A clockwork toy has no governor but a rocking steel pallet. This wheel, on the last shaft of the train, must push the pallet to and fro without ever locking it.

- The pallet pivots 6.6 mm from this wheel's axis. Its two rounded tips lie 50° either side of the line between the axes, and reach to 3.9 mm from this wheel's axis. It is 1.0 mm thick.
- When one tip is engaged, the other must face a gap.
- Speed about 600 rpm; torque up to 0.85 N mm at standstill.
- The shaft has a knurled seat 1.88 mm over the crests, with room for 0.6 mm of thickness.
- A pinion of 2.37 mm radius turns in the same plane, its axis 7.5 mm away.
- Must start by itself from any position.
- Yearly need: 20,000.

The number of teeth follows from the pallet. Its tips are 100° apart, and one must meet a tooth while the other meets a gap, so 100° has to be a whole number of pitches plus a half. Nine teeth of 40° give exactly 2.5.

The teeth are symmetric points, so they slide off the tips and push them aside instead of holding them. All corners are rounded 0.25 mm, which leaves a tip radius of 4.3 mm and a root radius of about 2.6 mm. The tips of the pallet therefore dip about 0.4 mm into the star. The neighbouring pinion is 7.5 − 2.37 − 4.3 = 0.8 mm away.

Tooth load is only 0.85/4.3 = 0.2 N, so 0.6 mm sheet is ample. I stamp it from brass C260, to run against the steel pallet. The 1.8 mm bore presses on the knurl with 0.08 mm interference.

CAD program (CadQuery, mm):

```python
"""Escape wheel."""

import math
import cadquery as cq


def polar(centre, radius, angle):
    return centre[0] + radius * math.cos(math.radians(angle)), centre[1] + radius * math.sin(math.radians(angle))


WHEEL = 0.6
STAR_SEAT = 1.8
STAR_TEETH, STAR_TIP, STAR_ROOT, ESCAPE_ROUND = 9, 4.9, 2.4, 0.25

star = (
    cq.Workplane("XY")
    .polyline([polar((0, 0), STAR_ROOT if k % 2 else STAR_TIP, 180 * k / STAR_TEETH) for k in range(2 * STAR_TEETH)])
    .close()
    .extrude(WHEEL)
    .edges("|Z")
    .fillet(ESCAPE_ROUND)
    .faces(">Z")
    .workplane()
    .hole(STAR_SEAT)
)

result = star
```
